The deck is the chassis of a small indoor teaching robot. It carries everything else. Positions are in plan from the middle of the driven axle, x sideways, y rearward.

- Tyres 65 mm in diameter and 26 wide, centred at x ±63. The deck's underside is 25 mm above the axle, so they rise through its level.
- M3 fastenings:
  - drives: x ±29 and ±36.5, y ±16
  - castor: x ±15, y −99 and −123
  - mast: four on a 16 mm circle about (0, −115), at 45° to the axes, under a flange 22 mm across
  - controller: (42, −7), (−42, 7), (34, 36), (−29, 36)
- Battery 94 × 62 mm lies flat, centred at y −51.
- A camera lead with a 10 mm wide plug goes down just ahead of the battery. Three leads come up at the tail, between x −16 and 26.
- Load: 2.2 N m from the mast's foot, fore and aft.
- Overall width at most 170 mm.
- Must not conduct under open boards.
- 2,500 a year.

All features lie in one plane, so a flat sheet does the job and needs no mould. I choose 4 mm cast acrylic, laser-cut: it insulates.

Notches 54 mm long reach in to x ±47.5. At the underside the tyre is about 42 mm long, so it has 6 mm free at each end and 2.5 mm beside it. This keeps the deck 153 mm wide. The notch corners are rounded to 3 mm, because acrylic cracks from sharp ones.

A 36 × 12 mm slot passes the camera plug. The battery later covers part of it and leaves 5 mm for the lead. A notch 48 wide and 8 deep at the tail takes the three leads. The narrowest section lies between the tyre notches, at the drive screws, where 82 mm of width remains: 2,200 / (82 × 4² / 6) = 10 MPa. The stress is higher at the mast's foot, where the moment enters through the flange. If a strip only as wide as the flange took it all, two screw holes would leave 15.6 mm of it: 2,200 / (15.6 × 4² / 6) = 53 MPa. Cast acrylic breaks at about 70 MPa, and at the edge of a hole the stress can be twice the mean. The moment does spread wider than the flange, but this sum doesn't prove that the deck holds. Before the first batch is cut, a deck mounted on its drives and castor must take 2.2 N m at the mast's foot, fore and aft, again and again, with no crack at the holes. If it cracks, the same shape must be milled from 4 mm polycarbonate, which also insulates and yields at about 60 MPa instead of cracking.

All round holes are 3.2 mm. The deck tapers to 115 mm at the nose and carries further M3 holes and one short slot.

The model, in CadQuery:

```python
"""Deck."""

from math import cos, radians, sin
import cadquery as cq

SIDES = (1, -1)  # left, right
M3_CLEAR = 3.2


def polar(radius, angle, centre=(0, 0)):
    return centre[0] + radius * cos(radians(angle)), centre[1] + radius * sin(radians(angle))


def mirrored(points):
    return [(side * x, y) for side in SIDES for x, y in points]


DECK_T = 4
NOSE_Y, TAIL_Y, NOSE_HALF, DECK_HALF = -141, 52.5, 57.5, 76.5
NOTCH_X, NOTCH_Y, NOSE_R, TAIL_R, NOTCH_R = 47.5, 27, 16, 15, 3
PAIRED_HOLES = [(52, -131.5), (56.5, -120), (46.5, -122.5), (32, -125), (46.5, -99), (31, -115.5), (21.5, -123), (21.5, -114), (14, -130),
                (44, 33.5), (51.5, 31.5), (70.5, 31), (67.5, 43), (45, 44.5), (40.5, 48.5)]
SINGLE_HOLES = [(0, -131), (32, -133.5), (-41, -128), (-37.5, -136.5), (-24, -137)]
SENSOR_SLOT_AT, SENSOR_SLOT_L = (-33.5, -132.5), 6
FRONT_SLOT_Y, FRONT_SLOT = -81, (36, 12)
LEAD_NOTCH_X, LEAD_NOTCH_W, LEAD_NOTCH_DEPTH = 5, 48, 8  # the motor and camera leads turn under the deck here, behind the controller
GEARBOX_X = 45.5
FOOT_HOLES = mirrored([(16, 9), (16, 16.5)])
DRIVE_BOLTS = mirrored([(GEARBOX_X - inward, along) for along, inward in FOOT_HOLES])
CASTOR_Y = -111
CASTOR_HOLES = (30, 24)
CASTOR_BOLTS = mirrored([(CASTOR_HOLES[0] / 2, CASTOR_Y + side * CASTOR_HOLES[1] / 2) for side in SIDES])
MAST_Y = -115
FLANGE_PCD = 16
FLANGE_HOLE_ANGLES = (45, 135, 225, 315)
FOOT_BOLTS = [polar(FLANGE_PCD / 2, angle, (0, MAST_Y)) for angle in FLANGE_HOLE_ANGLES]
CONTROLLER_Y = 14
CONTROLLER_HOLES = [(42, -21), (-42, -7), (34, 22), (-29, 22)]
CONTROLLER_BOLTS = [(x, CONTROLLER_Y + y) for x, y in CONTROLLER_HOLES]

left = [(NOSE_HALF, NOSE_Y), (DECK_HALF, -NOTCH_Y), (NOTCH_X, -NOTCH_Y), (NOTCH_X, NOTCH_Y), (DECK_HALF, NOTCH_Y), (DECK_HALF, TAIL_Y)]

lead_notch = (
    cq.Workplane("XY")
    .box(LEAD_NOTCH_W, 2 * LEAD_NOTCH_DEPTH, DECK_T, centered=(True, True, False))
    .edges("|Z").fillet(NOTCH_R)
    .translate((LEAD_NOTCH_X, TAIL_Y, 0))
)

deck = (
    cq.Workplane("XY")
    .polyline(left + [(-x, y) for x, y in reversed(left)]).close()
    .extrude(DECK_T)
    .edges("|Z").filter(lambda e: abs(e.Center().y) < NOTCH_Y + 1).fillet(NOTCH_R)
    .edges("|Z and <Y").fillet(NOSE_R)
    .edges("|Z and >Y").fillet(TAIL_R)
    .faces(">Z").workplane(origin=(0, 0, DECK_T))
    .pushPoints(mirrored(PAIRED_HOLES) + SINGLE_HOLES + CASTOR_BOLTS + FOOT_BOLTS + DRIVE_BOLTS + CONTROLLER_BOLTS)
    .hole(M3_CLEAR)
    .pushPoints([SENSOR_SLOT_AT]).slot2D(SENSOR_SLOT_L, M3_CLEAR, 90).cutThruAll()
    .pushPoints([(0, FRONT_SLOT_Y)]).slot2D(*FRONT_SLOT).cutThruAll()
    .cut(lead_notch)
)

result = deck
```
